Four levelling feet carry a 128 kg bench machine. Each screws into the underside of a frame tube, and this part gives the foot its thread.

- Frame tube: 40 x 40 x 3 mild steel with 4 mm outer corner radii. A 10 mm hole in its lower wall lets the foot's stem pass up into the tube.
- Foot: M8 stem, in line with that hole, locked by a nut from below.
- Load: on an uneven bench two feet may carry everything, 128 x 9.81 / 2 = 628 N each.
- Room: the floor sheet under the tube has an opening of 44 mm across the tube and 52 mm along it, centred on the stem.
- The height is set with a spanner at installation.
- Quantity: 240 a year.

A tube wall of 3 mm would give an M8 thread only 3 / 1.25 = 2.4 turns. This plate is 8 mm thick and gives 6.4 turns, more than a standard M8 nut of 6.8 mm.

It is laser cut from S235, which welds to the frame tube without trouble. Its width of 32 mm is the flat part of the tube's underside, 40 less two radii of 4, so the plate lies flat and doesn't bridge the curved corners. It is 40 mm long. In the floor sheet's opening that leaves 6 mm free on every side.

The M8 thread runs right through, since the stem goes on into the tube. It is cut after welding, so that heat and spatter can't spoil it. The plate is then powder coated together with the frame, with a silicone plug in the thread, since a coat on its flanks would keep the stem from screwing in.

CAD program (OpenSCAD, mm):

```openscad
// Foot plate.

$fn = 96;

FOOT_STEM = 8;
TUBE = 40;
TUBE_R = 4;
FOOT_PLATE_T = 8;
CORNER_R = 3;
eps = 0.01;

// A rectangle centred on the origin, with rounded corners.
module window(size, radius) {
    offset(r = radius)
        square([size[0] - 2 * radius, size[1] - 2 * radius], center = true);
}

module foot_plate() {
    difference() {
        linear_extrude(height = FOOT_PLATE_T)
            window([TUBE - 2 * TUBE_R, TUBE], CORNER_R);
        translate([0, 0, -eps])
            cylinder(d = FOOT_STEM, h = FOOT_PLATE_T + 2 * eps);
    }
}

foot_plate();
```
